- Job: fastens the end of a drive belt to a swinging arm, in line with the arm's pivot.
- Datum: the pivot's axis in the belt's mid-plane; y runs along the arm, z square to the plane.
- Arm: a plastic bar 6 mm wide, from z 0.5 to 6.5, ending at y 103. It has a 1.8 mm pilot hole at y 99 for a 2.2 mm tapping screw.
- Belt: GT2, 6 mm wide, 1.4 mm thick with 0.75 mm teeth, centred on the plane and leaving along +y.
- Load: 4.6 N in use; 29 N when the motor pulls its hardest (26 N from the motor and 3 N from the counterweight at the belt's other end).
- The belt must come off the arm without being cut.
- Weight counts, since the part hangs with the pen.
- Make 40 a year.

The belt has to pull exactly on the arm's line, though the bar lies to one side of it. The body, 10 mm square in section, is therefore centred on the belt's plane, and a bridge 4 mm higher reaches over the bar and takes the screw.

The belt loops round a 3 mm pin at y 107 and meshes with itself in a 2.2 mm slot that runs out to y 120. Between pin and bar 2.5 mm remain, enough for the 1.4 mm belt. The room for it is 6.6 mm high and leaves 1.7 mm walls at the pin's ends. At 29 N they carry 29 / (2 x 3 x 1.7) = 2.8 MPa.

PETG printed solid is light and strong enough. It is built upright, so the slot comes out true, and the pin's hole is drilled to 3.1 mm. The pin is loose in it, so it is glued in once the belt is round it; the belt then comes off the arm with the fork, by the one screw.

The part in CadQuery (millimetres):

```python
"""Fork. Holds the belt's end on the arm's axis. The belt is looped through it before the pin and the arm go in."""

import cadquery as cq

PRINT_PLAY = 0.3
SMALL_CLEAR = 2.4
DRILLED_PLAY = 0.1
BELT_W = 6
LOOP_PIN_D, LOOP_ROOM, LOOP_TAPER, LOOP_SLOT = 3, 6.3, 5, 2.2  # a belt's end goes round a pin, and meshes with itself in the slot
SHIM_T = 1
ARM_T = 6
ARM_W = 6
ARM_L = 103
FORK_W, FORK_FROM, FORK_TO, FORK_PIN, FORK_HALF, FORK_BACK, FORK_SCREW = 10, 95, 120, 107, 5, 9, 99


def slab(x, y, z):
    """A box between three pairs of bounds."""
    return cq.Workplane(origin=(x[0], y[0], z[0])).box(x[1] - x[0], y[1] - y[0], z[1] - z[0], centered=False)


def rod(d, z, at=(0, 0)):
    """A cylinder between two heights."""
    return cq.Workplane(origin=(*at, z[0])).circle(d / 2).extrude(z[1] - z[0])


def across(width, middle=0):
    return middle - width / 2, middle + width / 2


def loop_section(origin, behind, ahead):
    """The room for a belt's end: round a pin at the origin, and doubled in the slot toward +Y."""
    half = [(LOOP_ROOM / 2, -behind), (LOOP_ROOM / 2, LOOP_PIN_D / 2), (LOOP_SLOT / 2, LOOP_TAPER), (LOOP_SLOT / 2, ahead)]
    return cq.Workplane(origin=origin).polyline(half + [(-x, y) for x, y in half[::-1]]).close()


back = (
    cq.Workplane("YZ")
    .polyline([(FORK_FROM, FORK_HALF), (ARM_L + 2, FORK_HALF), (ARM_L + 2, FORK_BACK - 1), (ARM_L + 1, FORK_BACK), (FORK_FROM, FORK_BACK)])
    .close()
    .extrude(FORK_W / 2, both=True)
)
loop = loop_section((0, FORK_PIN, 0), FORK_PIN - FORK_FROM, FORK_TO - FORK_PIN).extrude(BELT_W / 2 + PRINT_PLAY, both=True)

fork = (
    slab(across(FORK_W), (FORK_FROM, FORK_TO), (-FORK_HALF, FORK_HALF))
    .edges("|Z and >Y")
    .fillet(2)
    .union(back)
    .cut(loop)
    .cut(slab(across(ARM_W + PRINT_PLAY), (FORK_FROM, ARM_L), (0, SHIM_T / 2 + ARM_T)))
    .cut(rod(LOOP_PIN_D + DRILLED_PLAY, (-FORK_HALF, FORK_HALF), (0, FORK_PIN)))
    .cut(rod(SMALL_CLEAR, (0, FORK_BACK), (0, FORK_SCREW)))
)

result = fork
```
